- Needed: 800 a year, four in each robot hand.
- Job: one of two supports on either side of a finger's root joint. It holds the end of the joint's screw.
- Datum: the joint's axis, x forward to the palm plate, y up, z from the finger's mid-plane.
- Palm plate: its rear face is at x = 6.5. An M2 screw comes through it at y = -4, z = 4.6, and reaches 3.7 mm past that face.
- Joint: a 5.2 mm long sleeve, centred on the mid-plane, ends against this support. An M3 screw runs through the sleeve and reaches 4 mm beyond it.
- Load: up to 90 N along y at the joint, either way, when the servo stalls.
- Room: a rod's ball link swings past behind the joint, so stay within 9 mm of the axis there.
- Indoors, in view.

Both screws need a thread in this piece, one of them in a 4 mm edge, and 90 N passes through it. Plastic threads that small would creep under a standing load, so it is 4 mm 6061-T6, cut by laser, drilled and tapped, then anodised black.

The joint's screw has its full 4 mm in the M3 thread and ends flush. The M2 hole enters the front edge at mid-thickness, which leaves 1 mm of metal on each side, and is 6 mm deep for 3.7 mm of screw.

The foot is 17 mm long, from y = -8.5 to 8.5. A downward pull of 90 N tips the cheek about its lower end: 90 x 6.5 / 4.5 = 130 N on the M2 screw, which it carries easily. A shorter foot would raise that. Behind the axis the outline is a 6.5 mm radius, which clears the ball link by more than 2 mm.

The part in build123d (millimetres):

```python
"""Knuckle cheek. The origin is on the joint's axis, in the face that meets the sleeve: z = 0 here is 2.6 mm from the finger's mid-plane."""

from math import asin, atan2, cos, degrees, dist, radians, sin
from build123d import *

T = 4  # aluminium sheet, gauged to 0.15 either way
M3 = 3
M2 = 2
EDGE_HOLE = 6  # depth of the M2 holes in a plate's edge
KNUCKLE_X = -6.5
CHEEK_SCREW = -4
CHEEK_R, CHEEK_HALF = 6.5, 8.5


def polar(r, angle, origin=(0, 0)):
    return origin[0] + r * cos(radians(angle)), origin[1] + r * sin(radians(angle))


def heading(a, b):
    return degrees(atan2(b[1] - a[1], b[0] - a[0]))


def contour(*rounds):
    """A face bounded by rounds (x, y, radius) and their tangents, anticlockwise; a negative radius is hollow."""
    pairs = zip(rounds, rounds[1:] + rounds[:1])
    normals = [heading(a, b) + degrees(asin((a[2] - b[2]) / dist(a[:2], b[:2]))) - 90 for a, b in pairs]
    with BuildSketch() as face:
        with BuildLine():
            for k, (x, y, r) in enumerate(rounds):
                start, end, after = normals[k - 1], normals[k], rounds[(k + 1) % len(rounds)]
                turn = (end - start) % 360 - (360 if r < 0 else 0)
                if r:
                    ThreePointArc(*(polar(r, start + turn * f, (x, y)) for f in (0, 0.5, 1)))
                Line(polar(r, end, (x, y)), polar(after[2], end, after))
        make_face()
    return face.sketch


CUT = Mode.SUBTRACT


def cheek(outline, *holes):
    with BuildPart() as plate:
        with BuildSketch():
            add(outline)
            for point, d in holes:
                with Locations(point):
                    Circle(d / 2, mode=CUT)
        extrude(amount=T)
        with Locations(Plane((-KNUCKLE_X, CHEEK_SCREW, T / 2), z_dir=(1, 0, 0))):  # M2, from the palm plate
            Hole(M2 / 2, EDGE_HOLE)
    return plate.part


result = cheek(contour((0, 0, CHEEK_R), (-KNUCKLE_X, -CHEEK_HALF, 0), (-KNUCKLE_X, CHEEK_HALF, 0)), ((0, 0), M3))
```
